Through the middle of a robot joint's motor shaft, which spins at 3,000 rpm, a tube must lead eight wires in a bundle 4.7 mm across and turn with the slow output. From its front end it is held in a 7.98 mm bore for 21.5 mm, then passes a 9 mm bore to a seal lip at 89.1 to 92.1 mm and an 8 mm bearing at 92.1 to 95.6, both turning with the shaft; an encoder ring of 7.5 mm bore sits at 98.4 to 102.9, can be set 0.7 mm either way and is locked by an M2 set screw. A slip ring's plastic nose, 5.59 mm across, enters the last 4.5 mm and stops on the end at 103.2 mm; it has to be driven round, with only slight torque, and 3,000 tubes are needed a year.

The seal's lip rubs on this tube at π × 8 mm × 50 turns a second = 1.3 m/s. That calls for a hard, smooth track, so I take 420 stainless, turned from tube, with the track hardened and ground.

The outside is 8 mm, which presses into the output's bore with 0.02 mm of interference and fits the far bearing. The bore is 5.5 mm: the wires keep 0.4 mm all round, and the slip ring's nose is gripped by 0.09, enough to turn it.

Near the end the outside steps down to 7.48 mm, so the encoder ring slides on without touching the ground seat. A flat 3.5 mm from the axis gives its set screw a place to bear, and any burr stays below the round. The wall there is 0.75 mm.

The tube ends at 103.7 mm, 0.5 mm past the brief's 103.2. Set 0.7 mm outward, the encoder ring ends at 103.6 mm: it would stand 0.4 mm past the shorter tube, and the slip ring's 8 mm shoulder would strike it before it is home. The slip ring therefore sits 0.5 mm further out; its neck still lies in its grommet, and 1 mm stays free under the joint's cap.

The part in build123d (millimetres):

```python
"""Large cable tube. Its front end, from which the brief measures, lies at z = -7.5."""

from types import SimpleNamespace
from build123d import *

class Sizes(SimpleNamespace):
    """A named set of sizes."""


DOWEL_FIT = 0.02
BEARING_W = 5
WAVE_FITTED = 0.7
SEAL_W = 3
SEAL_STEP_W = 0.7
SPLINE_PILOT = 1.5
CABLE_TUBE_D = 8
CABLE_TUBE_BORE = 5.5
RING_SEAT_D = 7.5
RING_FLAT = 3.5
CABLE_BUSH_L = 2
SHIELD_T = 4
SHIELD_PILOT = 1.2
SHIM_T = 1.5
HEAD_GAP = 1.4
RING_HUB_L = 4.5
RING_SETTING = 1
SPACER_L = 8
ENCODER_T = 1
OUTPUT_RING_Z = SPACER_L + ENCODER_T + HEAD_GAP
TUBE_END = OUTPUT_RING_Z + RING_HUB_L + 0.8  # past the encoder ring's hub, even when that is set 0.7 outward


def module_sizes(**given):
    """A joint module. Its z runs into the housing from the housing's face; the output lies below 0."""
    m = Sizes(**given)
    m.output_face = -m.rim_t - 1
    m.recess_z = m.output_face - m.web
    m.tube_z = m.recess_z + CABLE_BUSH_L
    m.output_end = m.mouth_z - m.spigot_l
    m.link_z = m.mouth_z - m.neck_l
    m.throat = m.neck_l + m.wall
    m.hub_end = m.race_z + m.cup_boss_t - 1
    m.case_z = m.ring_z + m.ring_t
    m.seal_z = m.case_z + SPLINE_PILOT + 0.2
    m.washer_z = m.seal_z + SEAL_W + SEAL_STEP_W
    m.front_bearing_z = m.washer_z + WAVE_FITTED
    m.chamber_z = m.front_bearing_z + BEARING_W
    m.floor_z = m.chamber_z - m.nest  # the large motor reaches forward round the front bearing
    m.stack_z = m.floor_z + 0.5 + m.winding
    m.rotor_seat_z = max(m.stack_z, m.chamber_z + 1)
    m.shield_z = m.stack_z + m.stack + m.winding + 0.7 + SHIELD_PILOT
    m.back_z = m.shield_z + SHIELD_T
    m.retainer_z = m.back_z - SHIM_T
    m.rear_bearing_z = m.retainer_z - BEARING_W
    m.board_z = m.back_z + 2 * SPACER_L + ENCODER_T
    m.slip_z = m.back_z + TUBE_END + 0.5
    return m


LARGE = module_sizes(
    name="Large", gear_d=70, rim_d=85, rim_t=3.5, mount_pcd=78, mount_m=3, mount_n=12, mount_l=10, lip=8, dowel_d=3, dowel_l=8,
    race_d=52, race_z=8, hub_d=16, cup_d=50, cup_boss_d=32, cup_boss_t=7, ring_z=29.5, ring_t=7.5, ring_pilot_d=54, gear_seal=(55, 1),
    tie_pcd=62, tie_m=3, tie_n=8, tie_l=55, stator_d=55, stator_bore=37, stack=26, winding=3, nest=6, rotor_bore=30, rotor_collar_d=31, flat_x=31.5,
    recess_d=47, web=5, out_m=4, out_n=8, out_pcd=38, out_l=12, cup_pcd=24, cup_l=25, dowel_r=20,
    mouth_z=-12, spigot_d=52, spigot_l=3, neck_d=63.2, neck_l=6.5, collar_d=70, collar_t=3.5, key_d=3, key_l=8, key_r=29,
    socket_d=88, clamp_z=-7, clamp_m=3, clamp_l=16, clamp_r=39.5, clamp_seat=7.5, band_d=93, band_w=21.5, wall=3.5,
    spring_t=0.45, spring_free=1.05, spring_z=0, spring_n=94, lead_bush_l=SHIELD_T + SHIELD_PILOT, rated=52, peak=107,
    board_d=68, motor_socket=(18, 12.7, 7), slip_l=21, slip_amps=15, slip_lead=250, phase_d=1.2)
UP = (Align.CENTER, Align.CENTER, Align.MIN)


def section(points, plane=Plane.XZ):
    """A half section from corners (radius, z); a third number is a chamfer, or a radius if negative."""
    with BuildSketch(plane) as sketch:
        Polygon(*[p[:2] for p in points], align=None)
        for r, z, size in (p for p in points if len(p) == 3):
            corner = sketch.vertices().sort_by_distance((r, z, 0))[0]
            chamfer(corner, size) if size > 0 else fillet(corner, -size)
    return sketch.sketch


def cable_tube_section(m, stock=0):
    """With stock, as it is before grinding."""
    bore, r, seat, step, end = CABLE_TUBE_BORE / 2, CABLE_TUBE_D / 2 + stock, (RING_SEAT_D - DOWEL_FIT) / 2 + stock, m.back_z + OUTPUT_RING_Z - RING_SETTING, m.back_z + TUBE_END
    return section([(bore, m.tube_z), (r, m.tube_z, 0.3 + stock), (r, step - 0.6), (seat, step), (seat, end, 0.3), (bore, end)])


def make_cable_tube(m):
    """Pressed into the output, and borne at its far end in the rotor shaft. It carries the output's encoder ring, whose set screw bears on the flat,
    and turns the slip ring, whose nose is pressed into the reamed end of its bore. The seal's track is hardened and ground."""
    with BuildPart() as tube:
        revolve(cable_tube_section(m), Axis.Z)
        with Locations((RING_FLAT + 1, 0, m.back_z + OUTPUT_RING_Z)):
            Box(2, CABLE_TUBE_D, TUBE_END, align=UP, mode=Mode.SUBTRACT)
    return tube.part


result = make_cable_tube(LARGE)
```
